Each landing leg of a camera drone is a pair of upright plates, one on each side of a horizontal leg tube. Design the right-hand plate. Distances run outward from the pan axis and down from the tube's axis.

- At the tube its inner face stands 15 mm from the leg's middle plane. Two clamps, 194 and 238 mm out, each have an M3 bolt 16.5 mm above and below the tube.
- At the foot both plates touch in the middle plane, joined by an M3 screw 325 mm out and 331 mm down. The ground is at 338 mm.
- A spacer between the plates takes a 2.9 mm tapping screw 280 mm out and 197 mm down; its face leans inward by 3 degrees.

The pair takes 70 N upward at the foot, alone or with 35 N across the plates. People carry the craft by its legs. Outdoor use; 600 a year. Every gram counts.

The leg must be light, stiff against buckling and kind to hands. I use 2.28 mm aluminium 5052-H32, which bends without cracking, laser-cut and then anodised.

Two opposite bends of 3 degrees, with a 3 mm inside radius, bring the plate from 15 mm off the middle plane to flat contact at the foot.

Windows turn the plate into two struts with a band between them, 192 to 218 mm down, where the spacer's screw sits. Upward force at the foot presses the outer strut and pulls the inner one, so above the band the outer is 7 mm wide and the inner 5.5 mm, measured level. A straight landing presses the outer strut with 35 N x 130 / 47, about 100 N; held at both ends, it buckles near 600 N. Drift adds much more, so a drop test has to confirm it.

The edges of outline and windows are broken by 0.3 mm on both faces, for carrying.

The part in CadQuery (millimetres):

```python
"""Right leg plate."""

import math
import cadquery as cq

SHEET = 2.28
M3_CLEAR = 3.4
CLAMP_HALF = 15
POST_Y = 16.5
EDGE = POST_Y + 5  # half the width of a plate over a clamp
STAGE_Z = 338
LEG_CLAMPS = (194, 238)
FOOT_R, FOOT_END = 325, 7
LEG_KNEE, LEG_LEAN, LEG_BEND_R = 26, 3, 3
LEG_BAND, LEG_STRUT, LEG_TOE = (192, 218), 5.5, 24
OUTER_STRUT = 7  # a landing presses the outer strut and pulls the inner one
LEG_BREAK = 0.3  # the craft is carried by its legs, so their outlines and windows are broken on both faces
SPACER_X = 280
SPACER_DOWN = 202
SPACER_SCREW = 5

inner, outer, drop = LEG_CLAMPS[0] - 5, LEG_CLAMPS[1] + 5, STAGE_Z - FOOT_END


def share(down):
    return (down - POST_Y) / (drop - POST_Y)


def rear(down, inset=0):
    return (inner + (FOOT_R - FOOT_END - 0.6 - inner) * share(down) + inset, -down)


def front(down, inset=0):
    return (outer + (FOOT_R + FOOT_END + 0.3 - outer) * share(down) - inset, -down)


def prism(corners):
    """An upright prism through the full height of the plate."""
    return (
        cq.Workplane("XY", origin=(0, 0, -1))
        .polyline(corners)
        .close()
        .extrude(CLAMP_HALF + SHEET + 2)
    )


def leg_truss():
    """A leg's truss: x from the pan axis, y up from the leg tube."""
    truss = (
        prism([(inner, EDGE), rear(POST_Y), rear(drop + FOOT_END), front(drop + FOOT_END), front(POST_Y), (outer, EDGE)])
        .edges("|Z").edges(">>Y[1]").fillet(12)
        .edges("|Z and (>Y or <Y)").fillet(5)
    )
    middle = sum(LEG_CLAMPS) / 2
    clamp_window = prism(
        [(middle + 16, 12), (middle - 16, 12), (middle - 16, -12), (middle + 16, -12)]
    ).edges("|Z").fillet(4)
    upper_window = prism(
        [rear(EDGE + 2, LEG_STRUT), rear(LEG_BAND[0], LEG_STRUT), front(LEG_BAND[0], OUTER_STRUT), front(EDGE + 2, OUTER_STRUT)]
    ).edges("|Z").fillet(5)
    lower_window = (
        prism([
            rear(LEG_BAND[1], LEG_STRUT + 2),
            rear(drop - LEG_TOE, LEG_STRUT + 1),
            front(drop - LEG_TOE, LEG_STRUT + 1),
            front(LEG_BAND[1], LEG_STRUT + 2),
        ])
        .edges("|Z and >Y").fillet(5)
        .edges("|Z and <Y").fillet(1.4)
    )
    return truss.cut(clamp_window).cut(upper_window).cut(lower_window)


lean = math.radians(LEG_LEAN)
knee = LEG_BEND_R * math.tan(lean / 2)
bends = (-LEG_KNEE - knee, -LEG_KNEE - knee - CLAMP_HALF / math.tan(lean))


def bend(y, z, radius, way):
    """The level and the leaning end of a bend's arc; way is the side of the level end."""
    reach = way * radius * math.tan(lean / 2)
    return (y + reach, z), (y - reach * math.cos(lean), z - reach * math.sin(lean))


knee_under = bend(bends[0], CLAMP_HALF, LEG_BEND_R, 1)
knee_over = bend(bends[0], CLAMP_HALF + SHEET, LEG_BEND_R + SHEET, 1)
foot_under = bend(bends[1], 0, LEG_BEND_R + SHEET, -1)
foot_over = bend(bends[1], SHEET, LEG_BEND_R, -1)

# the bent sheet
sheet = (
    cq.Workplane("YZ")
    .moveTo(EDGE + 1, CLAMP_HALF)
    .lineTo(*knee_under[0])
    .tangentArcPoint(knee_under[1], relative=False)
    .lineTo(*foot_under[1])
    .tangentArcPoint(foot_under[0], relative=False)
    .lineTo(-STAGE_Z - 1, 0)
    .lineTo(-STAGE_Z - 1, SHEET)
    .lineTo(*foot_over[0])
    .tangentArcPoint(foot_over[1], relative=False)
    .lineTo(*knee_over[1])
    .tangentArcPoint(knee_over[0], relative=False)
    .lineTo(EDGE + 1, CLAMP_HALF + SHEET)
    .close()
    .extrude(FOOT_R + 20)
)

# the outline and windows, with their edges broken
plate = (
    sheet.intersect(leg_truss())
    .faces()
    .filter(lambda face: abs(face.normalAt().z) < 0.5)
    .edges("not |Z")
    .chamfer(LEG_BREAK)
)

# the screw holes stay sharp
holes = [(x, y) for x in LEG_CLAMPS for y in (-POST_Y, POST_Y)]
holes += [(FOOT_R, -drop), (SPACER_X, -(SPACER_DOWN - SPACER_SCREW))]
screws = (
    cq.Workplane("XY", origin=(0, 0, -1))
    .pushPoints(holes)
    .circle(M3_CLEAR / 2)
    .extrude(CLAMP_HALF + SHEET + 2)
)

result = plate.cut(screws)
```
